The lid closes the top of a robot's body and passes the load of the deck above it down into the frame. Origin: the body's middle; x right, y forward.

Below it stand four pillars with M5 threads at (±96, -245) and (±96, 60). The plastic cover around them has an opening 264 mm wide from y -272 to 84, with a foam seal on its edge; it may not carry load. The cover also offers M3 threads at y -296, x 0 and ±72.

On top lie two 20 mm wide rails at x ±150, from y -290 to 100, held by M5 screws from beneath at y -225 and 60. The cover and its seal have 11 mm holes there for the screws' heads. The rails bring 240 N in all, up to 175 N of it at the rear pillars, doubled by knocks. A lamp bracket is fixed with two M4 screws at (±45, 79). Cables pass through 25 mm rubber seals at (-22, -24), (0, 52) and (104, -12).

One lid per robot, 100 a year, outdoors.

Each rail stands 54 mm outside its pillars, so the plate between them bends. A rear pillar takes 88 N x 54 mm = 4,750 N mm. If only a 40 mm strip beside it works, less its 5.5 mm hole, 4 mm sheet sees 4,750 / (34.5 x 4² / 6) = 52 MPa, and about 100 MPa in a knock. Aluminium 5052-H32 stands that with room to spare, so the lid stays a flat plate without ribs.

It is laser-cut and powder-coated. At 320 x 402 mm it reaches under the full width of both rails and covers the seal all round. The corners have a 10 mm radius.

The rear edge lies 57 mm behind the last pillars and could lift off the seal. Three M3 screws pull it down there, through 3.6 mm holes.

The lamp bracket's M4 threads are cut in the plate itself, so no nuts hang inside the body. Pillar and rail screws have 5.5 mm holes, and the cable seals sit in plain 25 mm ones.

CAD program (build123d, mm):

```python
"""Lid."""

from build123d import *

PILLARS = [(x, y) for y in (-245, 60) for x in (-96, 96)]
PROFILE = 20
PLATE_T = 4
DECK_W = 320
LID_Y = (-302, 100)
RAIL_X = (DECK_W - PROFILE) / 2
RAIL_SCREWS = [(x, y) for x in (-RAIL_X, RAIL_X) for y in (-225, 60)]
LID_SCREWS = [(x, -296) for x in (-72, 0, 72)]
CABLE_HOLES, CABLE_HOLE_D = [(-22, -24), (0, 52), (104, -12)], 25
NOSE_SCREWS = [(-45, 79), (45, 79)]


def disc(d, z0, z1, at=((0, 0),), mode=Mode.ADD, on=Plane.XY):
    with BuildSketch(on.offset(z0)) as plan:
        with Locations(*at):
            Circle(d / 2)
    extrude(plan.sketch, z1 - z0, dir=on.z_dir, mode=mode)


def prism(corners, z0, z1, r=0, mode=Mode.ADD, on=Plane.XY):
    with BuildSketch(on.offset(z0)) as plan:
        Polygon(*corners, align=None)
        if r:
            fillet(plan.vertices(), r)
    extrude(plan.sketch, z1 - z0, dir=on.z_dir, mode=mode)


def holes(d, z0, z1, at=((0, 0),), on=Plane.XY):
    disc(d, z0, z1, at, Mode.SUBTRACT, on)


def mirrored(half):
    """An outline from its right half."""
    return [*half, *((-x, y) for x, y in reversed(half))]


def trapezoid(z, half):
    return mirrored([(half[0], z[0]), (half[1], z[1])])


with BuildPart() as lid:
    prism(trapezoid(LID_Y, (DECK_W / 2,) * 2), 0, PLATE_T, 10)
    holes(5.5, 0, PLATE_T, PILLARS + RAIL_SCREWS)
    holes(3.6, 0, PLATE_T, LID_SCREWS)
    holes(4, 0, PLATE_T, NOSE_SCREWS)
    holes(CABLE_HOLE_D, 0, PLATE_T, CABLE_HOLES)

result = lid.part
```
